Between a robot's base plate and its table bearing stands one support, which also lets cables and tubes into the hollow post above. Datum: the table's axis on the base plate, x forward.

- Base plate: eight M12 threads on a 255 mm circle from 22.5°, 8 mm dowels on it at 90° and 270°.
- Bearing's inner ring: bore 160 mm, seated 88 mm up, twelve M10 on a 184 mm circle from 0°.
- Post: a 145.95 mm spigot comes down inside the ring to 55 mm above the plate; its bore is 104 mm. One 8 mm dowel on a 125 mm circle at 22.5° sets its angle.
- Cables and tubes arrive along the plate from -x, in a bundle up to 56 mm wide and 40 high.
- Load: 3.5 kN down and 1,400 N m of tipping.
- Needed: 20 a year.

Everything here is round except the cable way, so I cast it in iron and turn it. The sand forms the tunnel in the underside, which would otherwise be a deep milled slot. Iron is stiff under the bearing, and its weight sits low.

The foot is 288 mm across and 20 mm thick. The body is 214 mm across, and a 4 mm pilot of 159.97 mm centres the bearing. Inside, a 104 mm bore opens to 146 mm above a ledge at 54 mm, which leaves 1 mm under the post's spigot.

The tunnel is 64 mm wide and 44 mm high, with 3° of taper on its sides, and leaves 10 mm of ledge above it. It runs out between two foot screws. The post's dowel hole is in the other half of the ledge, over solid metal.

The worst M10 carries 4 x 1,400 / (12 x 0.184) = 2.5 kN.

The part in CadQuery (millimetres):

```python
"""Pedestal."""

import math
import cadquery as cq

EDGE = 0.5  # lead-in on bores and turned pieces
PEDESTAL_H, PEDESTAL_D, PEDESTAL_LEDGE, PEDESTAL_FOOT_D, PEDESTAL_FOOT_T, PEDESTAL_PCD = 88, 214, 54, 288, 20, 255
TUNNEL_W, TUNNEL_H = 64, 44
RING_BORE = 160
RING_INNER_PCD = 184
RING_HOLES = 12
PILOT = 4
POST_D = 146
POST_BORE = 104
POST_PCD = 125
PITCH = {3: 0.5, 4: 0.7, 5: 0.8, 6: 1.0, 8: 1.25, 10: 1.5, 12: 1.75}
CLEARANCE = {3: 3.4, 4: 4.5, 5: 5.5, 6: 6.6, 8: 9, 10: 11, 12: 13.5}


def sin(degrees):
    return math.sin(math.radians(degrees))


def cos(degrees):
    return math.cos(math.radians(degrees))


def tan(degrees):
    return math.tan(math.radians(degrees))


def bolt_circle(pcd, count, first=0):
    return [(pcd / 2 * cos(first + 360 * k / count), pcd / 2 * sin(first + 360 * k / count)) for k in range(count)]


def drilled(d, depth, thread=0, tapped=0):
    """Cutter for a blind hole down from the origin; depth: to the drill's point."""
    r = d / 2
    points = [(0, 0)]
    if thread:
        points += [(thread / 2, 0), (thread / 2, -tapped)]
    points += [(r, -tapped), (r, 0.6 * r - depth), (0, -depth)]
    return cq.Workplane("XZ").polyline(points).close().revolve(360, (0, 0, 0), (0, 1, 0))


def cable_tunnel():
    """Cast into the pedestal's underside."""
    foot, top = TUNNEL_W / 2, TUNNEL_W / 2 - TUNNEL_H * tan(3)
    return (
        cq.Workplane("YZ")
        .polyline([(foot, 0), (top, TUNNEL_H), (-top, TUNNEL_H), (-foot, 0)])
        .close()
        .extrude(-PEDESTAL_FOOT_D)
        .edges("|X and >Z")
        .fillet(4)
    )


PEDESTAL_SCREWS, PEDESTAL_DOWELS = bolt_circle(PEDESTAL_PCD, 8, 22.5), bolt_circle(PEDESTAL_PCD, 2, 90)
RING_INNER_SCREWS = bolt_circle(RING_INNER_PCD, RING_HOLES)
POST_DOWEL = bolt_circle(POST_PCD, 1, 22.5)[0]

foot_r, body_r, pilot_r = PEDESTAL_FOOT_D / 2, PEDESTAL_D / 2, (RING_BORE - 0.03) / 2
post_r, bore_r = POST_D / 2, POST_BORE / 2
top = PEDESTAL_H + PILOT

pedestal = (
    cq.Workplane("XZ")
    .polyline([
        (bore_r + EDGE, 0),
        (foot_r - EDGE, 0),
        (foot_r, EDGE),
        (foot_r, PEDESTAL_FOOT_T - EDGE),
        (foot_r - EDGE, PEDESTAL_FOOT_T),
        (body_r, PEDESTAL_FOOT_T),
        (body_r, PEDESTAL_H - EDGE),
        (body_r - EDGE, PEDESTAL_H),
        (pilot_r, PEDESTAL_H),
        (pilot_r, top - EDGE),
        (pilot_r - EDGE, top),
        (post_r + EDGE, top),
        (post_r, top - EDGE),
        (post_r, PEDESTAL_LEDGE),
        (bore_r + EDGE, PEDESTAL_LEDGE),
        (bore_r, PEDESTAL_LEDGE - EDGE),
        (bore_r, EDGE),
    ])
    .close()
    .revolve(360, (0, 0, 0), (0, 1, 0))
    .cut(cable_tunnel())
)

# holes through the foot
for points, d in ((PEDESTAL_SCREWS, CLEARANCE[12]), (PEDESTAL_DOWELS, 8)):
    pedestal = pedestal.cut(
        cq.Workplane("XY", origin=(0, 0, -1)).pushPoints(points).circle(d / 2).extrude(PEDESTAL_FOOT_T + 2)
    )

# M10 threads for the ring; the tap goes two pitches further than the screw
tap_drill = 10 - PITCH[10]
ring_thread = drilled(tap_drill, 17 + 4 * PITCH[10] + 0.3 * tap_drill, 10, 17 + 2 * PITCH[10])
for x, y in RING_INNER_SCREWS:
    pedestal = pedestal.cut(ring_thread.translate((x, y, PEDESTAL_H)))

# dowel in the post's ledge
pedestal = pedestal.cut(drilled(8, 13 + 0.3 * 8 + 1).translate((*POST_DOWEL, PEDESTAL_LEDGE)))

result = pedestal
```
